An underwater camera boat films through the front of its nose, and 3,000 windows a year are needed. Depths are from the nose rim.
- The window is bonded from ahead into a recess 46.6 mm across. Its floor, 5.2 mm deep, is a ledge with an opening of 40.5 mm.
- A 14 mm lens ends 5.5 mm deep, on the axis. Ten lamps around it end at 5.8 mm and reach out to a 38 mm circle. Both must see out.
- Water at 3 m presses with 29 kPa towards the ledge.
- The boat is driven nose-first into pool walls and sand, so the window must stay behind the rim.
- The lens must not touch the window when it bows.

Pool walls and a clear picture point to polycarbonate, moulded in a polished tool. With 2 mm of thickness over the 40.5 mm opening, 29 kPa gives about 1.26 x 0.029 x (20.25 / 2)² = 3.7 MPa, which is little for this material.

A flat disc would leave only 0.3 mm to the lens. So the middle is raised by 1.3 mm and hollowed by the same amount behind. That gives 1.6 mm of clearance and keeps the wall close to 2 mm, so it cools evenly. The front still lies 1.9 mm behind the nose rim.

The flange is 46.4 mm across, which leaves a 0.1 mm cement line, and water pushes it onto the ledge. A flat 0.4 mm deep on the rim gives the gate's scar room in the round recess. The front edge is rounded by 0.6 mm.

CAD program (CadQuery, mm):

```python
"""Window. Z points forward, out of the nose; z = 0 lies on the ledge, 5.2 mm behind the nose rim."""

import cadquery as cq

BOND = 0.1  # cement line
SEAT_R = 23.3
WINDOW_T = 2
WINDOW_STEP_R = 21.25
WINDOW_STEP = 1.3
GATE_FLAT = 0.4

rim = SEAT_R - BOND
window = (
    cq.Workplane("XZ")
    .polyline([
        (0, WINDOW_STEP), (WINDOW_STEP_R - 1.7, WINDOW_STEP), (WINDOW_STEP_R - 1.4, 0), (rim - 0.3, 0), (rim - 0.03, 0.3), (rim, WINDOW_T),
        (WINDOW_STEP_R, WINDOW_T), (WINDOW_STEP_R - 0.1, WINDOW_T + WINDOW_STEP), (0, WINDOW_T + WINDOW_STEP),
    ])
    .close()
    .revolve(360, (0, 0), (0, 1))
    .faces(">Z").edges().fillet(0.6)
)
gate = cq.Workplane("YZ").workplane(offset=rim - GATE_FLAT).rect(2 * rim, 2 * rim).extrude(2 * GATE_FLAT)
window = window.cut(gate)  # room for the gate's scar

result = window
```
